A robot's 16 mm lifting shaft, which has ball grooves along it, needs a firm shoulder near each end of its stroke, and this part is that shoulder. Its place is set on assembly to a fraction of a millimetre, and it must then hold the lift drive's peak of 250 N along the shaft. On one side it backs a rubber ring of 23 mm outside diameter or a steel sleeve of 20 mm; the upper one travels inside a cover that leaves a round space of 32 mm. It should be tightened from the side with a small hexagon key, and 1,200 are made a year.

The shoulder must be adjustable and must not damage the ball grooves, so it is a split clamp collar, which grips all round. It is turned from free-cutting steel, slit, drilled and nickel-plated.

The outside is Ø30, which backs the rubber fully and, with the screw's head, stays inside the 32 mm space. The height is 9 mm, enough for the 6 mm wide seat of an M3 cap screw.

The screw crosses a 1.6 mm slit 11.3 mm from the axis, about midway through the 7 mm wall. Its head sits in a notch open to the side, and its thread is in the other half. With about 1.5 kN of pull in the ring, the grip is roughly 2π × 0.12 × 1.5 = 1.1 kN, four times the load. That is an estimate, to be tested on a greasy shaft.

The part in CadQuery (millimetres):

```python
"""Stroke collar."""

import cadquery as cq

CLEAR = {3: 3.4, 4: 4.5, 5: 5.5, 6: 6.6, 8: 9, 10: 11}

QUILL_D = 16
COLLAR_D = 30
COLLAR_H = 9
COLLAR_SLIT = 1.6
COLLAR_SCREW_X = 11.3
COLLAR_SEAT = 3.5
COLLAR_CHAMFER = 0.3
COLLAR_NOTCH = 6  # seat of the screw's head
COLLAR_THREAD = (3, 11.5)  # diameter, depth

collar = (
    cq.Workplane("XY")
    .circle(COLLAR_D / 2)
    .circle(QUILL_D / 2)
    .extrude(COLLAR_H)
    .edges("%CIRCLE")
    .chamfer(COLLAR_CHAMFER)
)

notch = (
    cq.Workplane("XZ", origin=(COLLAR_SCREW_X, -COLLAR_SEAT, COLLAR_H / 2))
    .center(COLLAR_NOTCH / 2, 0)
    .slot2D(2 * COLLAR_NOTCH, COLLAR_NOTCH)
    .extrude(COLLAR_D / 2)
)
head = (
    cq.Workplane("XZ", origin=(COLLAR_SCREW_X, -COLLAR_SEAT, COLLAR_H / 2))
    .circle(CLEAR[3] / 2)
    .extrude(-COLLAR_SEAT)
)
thread = (
    cq.Workplane("XZ", origin=(COLLAR_SCREW_X, 0, COLLAR_H / 2))
    .circle(COLLAR_THREAD[0] / 2)
    .extrude(-COLLAR_THREAD[1])
)
slit = cq.Workplane("XY").box(COLLAR_D, COLLAR_SLIT, COLLAR_H, centered=(False, True, False))

result = collar.cut(notch).cut(head).cut(thread).cut(slit)
```
